- Hides the cords in a rack's cable duct and is held by its two rows of springy plastic fingers. Datum: middle of the duct's back; depths run forward.
- Each finger ends in a flat tongue pointing outward, from depth 48 to 50, its free tip 17.8 mm from the middle. The tongue's front has a 40° bevel, 1.6 mm deep. Behind it the finger slopes back and outward at 50° from 13.2 mm off the middle.
- A row bends inward at 6 N/mm; keep it bent about 1 mm in use, so that the cover doesn't rattle.
- Duct 440 mm long, walls 39.5 mm apart outside; the cover mustn't stand proud of them, nor pass depth 58.
- On and off by hand from the front, under 40 N at an edge; a straight pull mustn't free it. 20 N may rest on it.
- Dry rooms, up to 50 °C; 30,000 a year.

A straight pull must not open it, so each lip has a square holding face that overlaps the seated tongues by 2.2 mm. The hand frees it by bending the fingers instead.

The groove between lip and face is 2.3 mm wide for the 2 mm tongue. A 40° slope inside it meets the tongue's bevel and stops the tip at 16.8 mm. That keeps the row bent by 1 mm, and the wedge takes up the 0.3 mm of play.

The lip's back lies at 50° to the push, which locks only above a friction of 0.84. With one edge hooked first, each row bends 2.1 mm, so the other edge needs about 6 × 2.1 × tan(40° + 17°) = 19 N at a friction of 0.3.

All this is one constant section, 38.5 mm high with a 2 mm face, so it is extruded in rigid PVC and sawn to 440 mm. Lip and skirt end in 0.4 mm lands rather than sharp edges.

The model, in CadQuery:

```python
"""Cover. Origin: the middle of the front face."""

from math import radians, tan
import cadquery as cq

DUCT_L = 440
DUCT_D = 50
TONGUE_T = 2
COVER_H, COVER_T = 38.5, 2
SEAT_Z, LIP_Z = 16.8, 14.6  # a seated tongue's tip, and the edge of the lip that hooks behind it
LEAD_IN = 50
NOSE = 40  # degrees between a tongue's bevel and the push; it wedges on a like slope in the groove
LAND, EDGE_R = 0.4, 0.2  # blunt edges on tongue, lip and skirt
PLAY = 0.3  # in front of a seated tongue
FACE_D, HOOK_D = DUCT_D + PLAY + COVER_T, DUCT_D - TONGUE_T
GROOVE_Z = COVER_H / 2 - COVER_T
SECTION = cq.Plane(origin=(0, 0, 0), xDir=(-1, 0, 0), normal=(0, 1, 0))  # sketches of depth and height


def symmetric_section(corners, radius):
    """A section from the corners (depth, height) of its upper half, all rounded to one radius."""
    lower = [(depth, -height) for depth, height in reversed(corners)]
    return cq.Sketch().polygon([*corners, *lower, corners[0]]).vertices().fillet(radius).reset()


def cover_section():
    """A flat face with two skirts, each with a lip that turns inward and a groove in which the tongues wedge."""
    def seat(depth):
        return depth, SEAT_Z - (depth - lip - LAND) * tan(radians(NOSE))

    lip, edge_z = HOOK_D - FACE_D, COVER_H / 2 - LAND
    skirt = lip - LAND - (edge_z - LIP_Z) / tan(radians(LEAD_IN))
    return symmetric_section([
        (0, COVER_H / 2), (skirt, COVER_H / 2), (skirt, edge_z),
        (lip - LAND, LIP_Z), (lip, LIP_Z), (lip, GROOVE_Z),
        (lip + 2 * LAND, GROOVE_Z), seat(lip + 2 * LAND), seat(-COVER_T)], EDGE_R)


cover = cq.Workplane(SECTION).placeSketch(cover_section()).extrude(DUCT_L / 2, both=True)

result = cover
```
